- The right upper-jaw bar of a toy dinosaur's head. A water cylinder lifts the head by it.
- Datum: the nose pin's centre and the head's middle plane. All pins lie on one line running back.
- Nose, 0 mm: a pin's hexagonal end, 3.8 mm long and 4.16 mm over corners. Its shoulder is 13.25 mm from the middle plane and it points outward.
- Cylinder rod, 21.5 mm: a split pin, 3.8 mm shank, on which the bar turns. Its shoulder is at 15.4 mm, its barbs (4.4 mm across, 1.1 mm long) end at 19.5 mm.
- Cheek, 47 mm: a hexagonal end like the nose's, entering from outside at 19.5 mm. The cheek plate's inner face is at 20 mm and covers the bar from 43 mm back.
- Load: 4.3 N at the rod, about 45° to the bar, when the mouth is blocked.
- 60,000 a year.

The rod's pin fixes the bar between 15.5 and 19.5 mm from the middle plane, which makes it 4 mm thick. Its bore ends in a counterbore that catches the barbs. The nose pin's shoulder sits farther in, so a boss rises 2.25 mm from the inner face to meet it.

The load across the bar is about 3 N, held 21.5 mm and 25.5 mm away: 3 × 21.5 × 25.5/47 = 35 N mm. The bar is nearly 10 mm high at the rod, so the stress is about 1 MPa. ABS is ample, and the bar is cored from the inner face to a 1.6 mm floor.

The outer face rolls inward by 1.2 mm where the bar goes behind the cheek. A boss keeps full height at the cheek pin, so the pin still seats at 19.5 mm. A further 4 mm hole lies 7 mm behind the nose, and a peg stands on the lower edge. The piece is injection moulded and parted at mid-thickness.

The model, in CadQuery:

```python
"""Right lip, the upper-jaw bar. The nose pin is at x = -61, +x runs back and y is up.

z = 0 is mid-thickness, 17.5 mm from the head's middle plane. The bar is drawn as the left one, with z outward,
and mirrored at the end, so that the right one's outer face looks to -z.
"""

import math
import cadquery as cq

PITCH, HOLE, R, T = 7, 4, 3.5, 4  # hole pitch, hole, half width and thickness of a bar
GAP, SPACER = 0.5, 9  # between two bars on a plain pin and on a spacer pin
DRAFT = 1.5
EDGE = 0.4
LEAD_IN = 0.25
RIM, POCKET = 1.2, 2.4  # wall and depth where a bar is cored out from its inner face
END_PLAY = 0.1
PEG_LAND = 2.9  # length of a peg's parallel part
BARB_SEAT = 5
BARB_LENGTH = 1.1
W_CHEEK = 20
W_LIP = W_CHEEK - GAP - T
W_NOSE = GAP / 2 + T
NOSE, LIP_ROD, LIP_REAR = (-61, 0), (-39.5, 0), (-14, 0)
SECOND_HOLE = (NOSE[0] + PITCH, 0)
LIP_TOP = [(-22, 6.5), (-42, 6.2), (-50, R)]
LIP_BLEND = (-24, -18, 1.2)  # from, to, and how far its face falls


def polar(length, angle, start=(0, 0)):
    return start[0] + length * math.cos(math.radians(angle)), start[1] + length * math.sin(math.radians(angle))


def outline(z=0):
    """The closed outline of the bar, round at the nose and at the rear."""
    (x, y), top = LIP_REAR, LIP_TOP[0]
    tangent = math.degrees(math.atan2(top[1] - y, top[0] - x) - math.acos(R / math.dist(LIP_REAR, top)))
    return (
        cq.Workplane("XY", origin=(0, 0, z))
        .moveTo(NOSE[0], R)
        .threePointArc((NOSE[0] - R, 0), (NOSE[0], -R))
        .lineTo(x, -R)
        .threePointArc(polar(R, (tangent - 90) / 2, LIP_REAR), polar(R, tangent, LIP_REAR))
        .polyline(LIP_TOP, includeCurrent=True)
        .close()
    )


def turned(profile, at=(0, 0)):
    """A solid of revolution from (radius, height) points, standing at a point."""
    points = [(0, profile[0][1]), *profile, (0, profile[-1][1])]
    return cq.Workplane("XZ", origin=(*at, 0)).polyline(points).close().revolve(360, (0, 0), (0, 1))


def boss(at, d, root, tip):
    """A drafted round boss of diameter d at its root."""
    return turned([(d / 2, root), (d / 2 - abs(tip - root) * math.tan(math.radians(0.8)), tip)], at)


def peg(d, length, sunk=0.6):
    """A peg with a lead-in, which starts a little inside the face that it stands on."""
    return turned([(d / 2, -sunk), (d / 2, min(length - LEAD_IN, PEG_LAND)), (d / 2 - LEAD_IN, length)])


def hole(at, z0=-T / 2, z1=T / 2, d=HOLE):
    """A through hole with a lead-in at both mouths."""
    r = d / 2
    return turned([(r + LEAD_IN, z0 - 0.01), (r, z0 + LEAD_IN), (r, z1 - LEAD_IN), (r + LEAD_IN, z1 + 0.01)], at)


def pivot_hole(at, entry=-T / 2, out=T / 2, land=T - BARB_LENGTH - END_PLAY):
    """The bearing of a split pin, from the face where it enters to the counterbore for its barbs."""
    r = HOLE / 2
    flare = 0.012 * (out - entry - land)
    return turned([(r + LEAD_IN, entry - 0.01), (r, entry + LEAD_IN), (r, entry + land),
                   (BARB_SEAT / 2, entry + land), (BARB_SEAT / 2 + flare, out + 0.01)], at)


inner, (start, end, fall) = W_NOSE + SPACER - W_LIP - T / 2, LIP_BLEND

# A bar that is drafted both ways from its middle, with broken edges
bar = outline().extrude(T / 2, taper=DRAFT).mirror("XY", union=True).faces("|Z").edges().chamfer(EDGE)

# Cored out from its inner face between the second hole and the blend, but for its rim and the bosses
zone = (
    cq.Workplane("XY")
    .box(start - SECOND_HOLE[0], 2 * PITCH, 2 * T, centered=(False, True, True))
    .translate((SECOND_HOLE[0], 0, 0))
)
bosses = (
    cq.Workplane("XY", origin=(0, 0, -T / 2))
    .pushPoints([SECOND_HOLE, LIP_ROD])
    .circle(HOLE / 2 + LEAD_IN + RIM)
    .extrude(T)
)
pocket = outline(-T / 2).offset2D(-RIM).extrude(POCKET).intersect(zone).cut(bosses)

# The outer face rolls inward where the bar goes behind the cheek
blend = (
    cq.Workplane("XZ")
    .moveTo(start, T / 2)
    .radiusArc((end, T / 2 - fall), ((end - start) ** 2 + fall**2) / (2 * fall))
    .lineTo(0, T / 2 - fall)
    .lineTo(0, T)
    .lineTo(start, T)
    .close()
    .extrude(PITCH, both=True)
)

nose_hole = turned([(2 + LEAD_IN, inner - 0.01), (2, inner + LEAD_IN), (2, 0), (2.04, T / 2 + 0.01)], NOSE)

# The small notch that marks one hole of a bar for the builder
key_mark = (
    cq.Workplane("XY")
    .box(2.6, 1, 1, centered=(False, True, False))
    .translate((NOSE[0] + 0.8, NOSE[1], T / 2 - 0.5))
)

lip = (
    bar.cut(pocket)
    .cut(blend)
    .union(boss(LIP_REAR, 6.1, 0, T / 2))
    .union(boss(NOSE, 6.1, 0, inner))
    .union(peg(3.6, 4).rotate((0, 0, 0), (1, 0, 0), 90).translate((LIP_REAR[0] - 5.5, -R, 0)))
    .cut(nose_hole)
    .cut(hole(SECOND_HOLE))
    .cut(hole(LIP_REAR))
    .cut(pivot_hole(LIP_ROD))
    .cut(key_mark)
)

result = lip.mirror("XY")
```
